Line and neutral of a 10 A outlet each need one of these, 480,000 a year, to grip a plug pin 4 mm wide and 2 mm thick and pass its current to a bus bar. The datum is the pin's axis at the floor of the contact's nylon pocket. The pocket is 5.1 mm wide, 5.8 mm high and 16.5 mm deep; live metal must end at least 2 mm short of its front. On the left, seen from the plug, a slit 1.06 mm high, centred 1.62 mm above the axis, reaches 5.85 mm out and 5.1 mm up from the floor. A 4.7 x 1 mm slot in the floor, 5.2 mm to that side, leads out to the bar. The bar is 1.2 mm thick, must rest on the contact 8.5 mm behind the floor, and has a slot of 3.5 x 1 mm. All three contacts of an outlet together must hold a plug with 10 to 50 N.

The pin is gripped from both sides by a hairpin of two leaves, 4.4 mm wide, stamped and formed in one die from 0.76 mm C260 brass, then tinned for soldering.

The throat is drawn 1.35 mm wide between sharp corners, and their 1.8 mm radius opens it to 1.42 mm, so a 2 mm pin moves each leaf 0.29 mm. With the bending of half the foot counted in, I estimate 110,000 x 0.161 x 0.29 / (11.4³ / 3 + 11.4² x 1.62) = 7.3 N a leaf, still to be tested. Six leaves at a friction of 0.27 then hold 12 N, near the lower limit. Bending at the foot is 7.3 x 11.4 / (4.4 x 0.76² / 6) = 196 MPa, so the strip must be rolled hard. The tips flare by 25° to catch the pin and end 2.2 mm short of the pocket's front.

The solder tab branches from the side of one leaf, near the foot, and leaves the rest free to spring. Its neck is 2.7 mm wide: 10 / (2.7 x 0.76) = 4.9 A/mm². Shoulders of 0.6 mm seat the bar, and the tip stands 1.5 mm through it for solder.

The part in CadQuery (millimetres):

```python
"""C13 contact."""

from math import copysign, cos, radians, sin, tan
import cadquery as cq

BEZEL = 3
FLOOR = 1.5


class C13:  # IEC 60320 sheet F, 10 A
    depth = 18
    leaf, throat, hands = 4.4, 1.35, (-1, -1, 1)  # the throat is 1.42 once its corners are rounded, and a 2 mm pin loads each leaf with about 7.3 N


STRIP, STRIP_R, SOCKET_H = 0.76, 0.65, 4  # a contact's hairpin
LEAF_ROOT, LEAF_R, FLARE_L, FLARE = 6, 1.8, 2, 25
TIP_GAP = 2.2  # keeps live metal over 5 behind the outlet's face
RELIEF, NECK_W, NECK_Z, NECK_R = 0.8, 2.7, (2, 5), 0.35  # the tab branches from the side of one leaf
TAB_Y = (SOCKET_H - STRIP) / 2
TAB_CORNER = 0.8
SHOULDER, TAB_TIP = 0.6, 2.7  # a C13 tab's tip passes through its bus bar, which seats on the shoulders
BUS_BACK = (8.5, 8.5, 13)  # the shoulders, behind the pockets: line and neutral are soldered clear of the caps, earth clear of them


def pocket(o):
    """From the panel's face back to an outlet's cap."""
    return o.depth - BEZEL + FLOOR


def tab_x(o):
    """From a pin's axis to the middle of its contact's tab."""
    return o.leaf + RELIEF


def rounded(plane, corners):
    """An outline on a workplane through corners (u, v, radius), the first of them sharp."""
    shape = plane.moveTo(*corners[0][:2])
    for before, (u, v, r), after in zip(corners, corners[1:], corners[2:] + corners[:1]):
        if r:
            corner = cq.Vector(u, v)
            a = (corner - cq.Vector(*before[:2])).normalized()
            b = (cq.Vector(*after[:2]) - corner).normalized()
            setback = r * tan(a.getAngle(b) / 2)
            start, end = corner - a * setback, corner + b * setback
            shape = shape.lineTo(start.x, start.y).tangentArcPoint((end.x, end.y), relative=False)
        else:
            shape = shape.lineTo(u, v)
    return shape.close()


def folded(line, t):
    """The corners of half a bent strip's section: line runs along one face, with the strip on its right."""
    ways = [cq.Vector(b[0] - a[0], b[1] - a[1]).normalized() for a, b in zip(line, line[1:])]
    back = []
    for (u, v, r), a, b in zip(line, ways[:1] + ways, ways + ways[-1:]):
        mitre = (a + b) * (t / (1 + a.dot(b)))
        back.insert(0, (u + mitre.y, v - mitre.x, r + copysign(t, a.cross(b).z) if r else 0))
    return line + back


def leaf_line(o):
    """The hairpin's face that looks at the pin, as (y, z, radius): middle, foot, root, throat and tip."""
    gap, tip = SOCKET_H / 2 - STRIP, pocket(o) - TIP_GAP
    return [(0, STRIP, 0), (gap, STRIP, STRIP_R), (gap, LEAF_ROOT, LEAF_R), (o.throat / 2, tip - FLARE_L * cos(radians(FLARE)), LEAF_R),
            (o.throat / 2 + FLARE_L * sin(radians(FLARE)), tip, 0)]


def tab_edges(o, hand, seat):
    """A tab's inner and outer edge, as (x, z, radius) from the leaf to the tip."""
    leaf, inner, outer = o.leaf / 2, tab_x(o) - o.leaf / 2, tab_x(o) + o.leaf / 2
    neck = inner + NECK_W
    edges = [[(leaf, NECK_Z[0], NECK_R), (inner, NECK_Z[0], NECK_R)],
             [(leaf, NECK_Z[1], NECK_R), (neck, NECK_Z[1], NECK_R), (neck, 0, NECK_R), (outer, neck - outer, NECK_R)]]
    for edge, x, tip in zip(edges, (inner, outer), (inner + SHOULDER, outer - SHOULDER)):
        edge += [(x, -seat, 0), (tip, -seat, 0), (tip, -seat - TAB_TIP, TAB_CORNER)]
    return [[(hand * x, z, r) for x, z, r in edge] for edge in edges]


o = C13
hand = C13.hands[0]
seat = BUS_BACK[0]

inner, outer = tab_edges(o, hand, seat)
root = [(x, z, 0) for x, z in ((inner[0][0], NECK_Z[1] + 2 * NECK_R), (0, NECK_Z[1]), (0, NECK_Z[0]), (inner[0][0], STRIP + STRIP_R))]

leaf = rounded(cq.Workplane("YZ"), folded(leaf_line(o), STRIP)).extrude(o.leaf / 2, both=True)
tab = rounded(cq.Workplane("XZ", origin=(0, TAB_Y, 0)), root + inner + outer[::-1]).extrude(STRIP / 2, both=True)
spring = leaf.union(leaf.mirror("XZ")).union(tab)

result = spring
```
